This piece joins the elbow pivot of a cord-driven prosthetic arm to its forearm. Datum: the hinge axis, and the plate's outer face.

On the outer face sits a 10 mm steel pin with a 5.92 mm spigot, 1.3 mm long, tapped M4. A countersunk M4 screw holds it from the inner side, where the wearer's elbow lies, so nothing may stand out there. Round the pin, the cuff's stay turns 0.1 mm off the outer face, so that must be flat too. A printed bracket covers the outer face over the forearm's pad. Two M4 screws come through it at 24.5 and 38.5 mm from the axis, towards the hand. They reach 9 mm past the datum face and need at least 4 mm of thread in the forearm. The forearm's pad runs from 19 to 45 mm and is 21 mm wide.

The worst cord pull is 220 N along the plate, 9.5 mm outside the datum face. Sweat and rain. 120 a year.

Thickness comes first. An M4 countersunk head is 2.5 mm deep and the pin's spigot takes 1.3 mm, so the two need 3.8 mm. I use 4 mm of 6061-T6, which leaves 5 mm of screw in the forearm.

The cord's pull acts 11.5 mm from the middle of the plate: 220 N × 11.5 mm = 2.5 N·m. At the weakest section, through the countersink, (21 − 9) × 4²/6 gives 32 mm³, or 31 mm³ with the outline's edges broken, and about 80 MPa. The alloy yields at about 275 MPa.

The outline is flat, so it is cut by laser: 21 mm wide like the pad, round about the pivot, and ending at 44.8 mm with 7 mm corners. Only the pin's seat needs accuracy. It is reamed to 6 mm and countersunk, so the screw's head lies flush. The bracket's screws get plain 4.5 mm holes. Anodising protects it from sweat. The outline's edges are broken by 0.5 mm on both faces before anodising. Left square from the laser, the inner ones would lie sharp by the wearer's elbow, and a burr of more than 0.1 mm on the outer ones would rub on the cuff's stay.

CAD program (CadQuery, mm):

```python
"""Hinge plate."""

import cadquery as cq

PLAY = 0.2  # the plate ends this far short of the forearm's pad
CLEAR = {2.2: 2.5, 2.5: 2.9, 2.9: 3.2, 3: 3.4, 4: 4.5}
SINK = {3: 6.72, 4: 8.96}  # heads of ISO 10642 screws
HINGE_R = 10.5
HINGE_SPIGOT = (6, 1.3)
PLATE_T = 4
PAD_X = (19, 45)
PAD_CORNER = 7
EDGE_BREAK = 0.5  # round the outline on both faces, for the wearer's elbow and the cuff's stay
BRACKET_SCREWS = [(24.5, 0), (38.5, 0)]


def hinge_plan(end=PAD_X[1] - PLAY):
    """The outline that hinge plate, bracket and their pad on the forearm share."""
    return (
        cq.Workplane("XY")
        .moveTo(0, -HINGE_R)
        .lineTo(end - PAD_CORNER, -HINGE_R)
        .tangentArcPoint((PAD_CORNER, PAD_CORNER))
        .lineTo(end, HINGE_R - PAD_CORNER)
        .tangentArcPoint((-PAD_CORNER, PAD_CORNER))
        .lineTo(0, HINGE_R)
        .threePointArc((-HINGE_R, 0), (0, -HINGE_R))
        .close()
    )


plate = (
    hinge_plan()
    .extrude(PLATE_T)
    .faces("|Z")
    .edges()
    .chamfer(EDGE_BREAK)
    .faces(">Z")
    .workplane(origin=(0, 0, PLATE_T))
    .pushPoints(BRACKET_SCREWS)
    .hole(CLEAR[4])
    .pushPoints([(0, 0)])
    .cskHole(HINGE_SPIGOT[0], SINK[4], 90)
)

result = plate
```
